Air enters a solvent bottle through a valve with a standard female Luer lock (ISO 80369-7, lugs 7.78 mm across), but the cap offers only a 1/4-28 port. This part joins the two. From the cap's top face, the port goes down 8.4 mm to a flat floor with a 3.3 mm hole. Its mouth is 6.9 mm wide, and its full thread stops 2.8 mm short of the floor.

A 5.5 x 2 O-ring seals on the top face and wants 15 to 25% squeeze. Neighbouring fittings leave a radius of 6.6 mm. Air flows at 300 mL/min, vapour reaches 0.3 bar, and the solvents include acetonitrile. It is tightened by hand to 150 N mm, harder than the Luer joint. Our moulds can't form a pitch over 0.3 of the thread's diameter. Yearly need: 5,000.

The shank is 10 mm long below its shoulder and the port 8.4 deep, so the nose lands with 1.6 left for the 2 mm ring: 20% squeeze. The nose's flat end also seals on the floor. It is plain for 2 mm, and full thread starts 3.1 up, clear of the port's run-out. A 5.6 relief under the shoulder seats the ring.

Above is a male Luer cone, 3.95 at the tip with 6% taper, inside a two-start collar. That thread is 8 mm across, so the moulds allow a pitch of 2.4 against 2.5; across a 3 mm lug this is about 0.03 of error. The 2.2 bore passes 300 mL/min at 1.3 m/s.

PP stands the solvents. Two jaws form the shank and a sleeve unscrews from the Luer collar, while twelve small ribs keep the part from turning. The cone is slender, so the valve above must not serve as a handle.

The model, in CadQuery:

```python
"""Adapter, Luer cone up. Z = 0 is the shoulder's underside, 1.6 above the cap's top face once the nose has landed."""

from math import radians, tan
import cadquery as cq

DRAFT = 0.6
SLOPE = tan(radians(DRAFT))
UNF_D = 6.35
PORT_DEPTH = 8.4
NOSE_L = 2  # the tap stops 1.5 pitches above the floor, so whatever seals there is plain for this length
TIP_D, TIP_L = 5.3, 1.1  # a fitting's tapered tip clears the lead of the tap
LUER_TAPER = 0.06
LUER_TIP = 3.95
LUER_L = 7.8
LUER_PROUD = 2.15
LOCK_D = 8
LUER_BORE = 2.2
LOCK_DEPTH = LUER_L - LUER_PROUD
FERRULE_D = 5.1
ADAPTER_D, ADAPTER_CHAMFER, SHOULDER_D, SHOULDER_H = 10, 0.4, 8.4, 1.2
ADAPTER_RIBS, ADAPTER_RIB_W, ADAPTER_RIB_H = 12, 0.8, 0.25
ADAPTER_RIB_Z = SHOULDER_H + ADAPTER_CHAMFER
ADAPTER_FLOOR = 3.1
PORT_RING_GAP = 1.6
RELIEF_D, RELIEF_L, RELIEF_RAMP = 5.6, 1.3, 0.4  # keeps the ring's crown well under the shoulder
ADAPTER_SHANK = PORT_DEPTH + PORT_RING_GAP  # the nose seals on the port's floor and stops the ring's squeeze at 20%


def grip_rib(crest_r, width, height, z, length, draft):
    """One rounded rib on +x that leans in with the wall's draft."""
    sections = []
    for rise in (0, length):
        lean = rise * tan(radians(draft))
        crest, half = crest_r - lean, width / 2 - lean / 3
        root, foot = crest - 1.5 * height, half + 0.85 * height
        corners = [(root, -foot), (crest, -half), (crest, half), (root, foot)]
        sections.append(cq.Wire.makePolygon([cq.Vector(x, y, z + rise) for x, y in corners], close=True))
    rib = cq.Workplane(obj=cq.Solid.makeLoft(sections, ruled=True))
    return rib.faces(">X").edges("not <Z").fillet(0.7 * height)


def male_luer(root, way):
    """Corners of a male Luer lock, from the collar's mouth round to the bore; way is +1 up or -1 down."""
    tip = root + way * LUER_L
    return [(LOCK_D / 2, root + way * LOCK_DEPTH), (LOCK_D / 2, root), ((LUER_TIP + LUER_TAPER * LUER_L) / 2, root),
            (LUER_TIP / 2, tip), (LUER_BORE / 2 + LUER_L * SLOPE, tip), (LUER_BORE / 2, root)]


top, tip_z, root_r, root_fillet = ADAPTER_FLOOR + LOCK_DEPTH, NOSE_L - ADAPTER_SHANK, RELIEF_D / 2, 0.5
grip_r, grip_h = ADAPTER_D / 2, top - ADAPTER_RIB_Z
bore_r = LUER_BORE / 2 + (ADAPTER_SHANK + ADAPTER_FLOOR) * SLOPE
rib = grip_rib(grip_r + ADAPTER_RIB_H, ADAPTER_RIB_W, ADAPTER_RIB_H, ADAPTER_RIB_Z, grip_h, DRAFT)
ribs = (
    cq.Workplane("XY")
    .polarArray(0, 0, 360, ADAPTER_RIBS)
    .eachpoint(lambda loc: rib.val().moved(loc))
)
adapter = (
    cq.Workplane("XZ")
    .polyline([(bore_r, -ADAPTER_SHANK), (FERRULE_D / 2, -ADAPTER_SHANK), (TIP_D / 2, tip_z), (UNF_D / 2, tip_z + TIP_L),
               (UNF_D / 2, -RELIEF_L - RELIEF_RAMP), (root_r, -RELIEF_L), (root_r, -root_fillet)])
    .tangentArcPoint((root_r + root_fillet, 0), relative=False)
    .polyline([(SHOULDER_D / 2, 0), (SHOULDER_D / 2, SHOULDER_H), (grip_r - ADAPTER_CHAMFER, SHOULDER_H), (grip_r, ADAPTER_RIB_Z),
               (grip_r - grip_h * SLOPE, top), *male_luer(ADAPTER_FLOOR, 1)], includeCurrent=True)
    .close()
    .revolve(360, (0, 0, 0), (0, 1, 0))
    .union(ribs)
)

result = adapter
```
